The electronics deck of our drone must come out through the top hatch. Design the crosspiece that holds its front part down.

Take the centreline and the deck's underside as datum. Two upright plywood side frames, 3 mm thick, are centred 53.5 mm to each side; their top edges are level with the deck's underside and can be notched to your section. Two M3 screws come down through the 3 mm deck, 46 mm to each side. They are M3 × 10, and are driven from above. Nobody can get a spanner underneath once the pod is closed.

Deck and electronics weigh under 0.5 kg, so allow 20 N up or down at 4 g. The deck is taken out often. Quantity: 100 a year.

With no access from below, the threads have to stay in the crosspiece. Plywood won't hold an M3 thread through repeated use, so I put steel blind nuts in from underneath, where the screws pull them tighter.

The nut sets the section. Its barrel is 5 mm long, so 6 mm plywood keeps it below the deck's seat. Its flange is 10 mm across, so a width of 18 mm leaves 4 mm of wood on either side. The two holes are 4.5 mm.

Strength doesn't decide anything: each screw pulls with 10 N only 7.5 mm from the middle of a frame. The rail is 110 mm long, flush with the frames' outer faces, and drops into their notches with its top level with theirs. That makes it a plain laser-cut strip, bonded in place.

CAD program (build123d, mm):

```python
"""Deck rail, drawn in its place in the drone: the deck's underside is z = 218, the centreline x = 0, and the rail's middle y = -371."""

from build123d import *

PLY = 3
THICK_PLY = 6
FRAME_X = 53.5
DECK_Z = 218
AVIONICS_AT = 371
RAIL_W, DECK_SCREW_X = 18, 46  # the deck is screwed to a rail under the autopilot
DECK_SCREWS = [(side * DECK_SCREW_X, -AVIONICS_AT) for side in (1, -1)]
BARREL = 1.5  # a blind nut's barrel over its thread

with BuildPart() as rail:
    with BuildSketch(Plane.XY.offset(DECK_Z)):
        with Locations((0, -AVIONICS_AT)):
            Rectangle(2 * FRAME_X + PLY, RAIL_W)
        with Locations(*DECK_SCREWS):
            Circle((3 + BARREL) / 2, mode=Mode.SUBTRACT)
    extrude(amount=-THICK_PLY)

result = rail.part
```
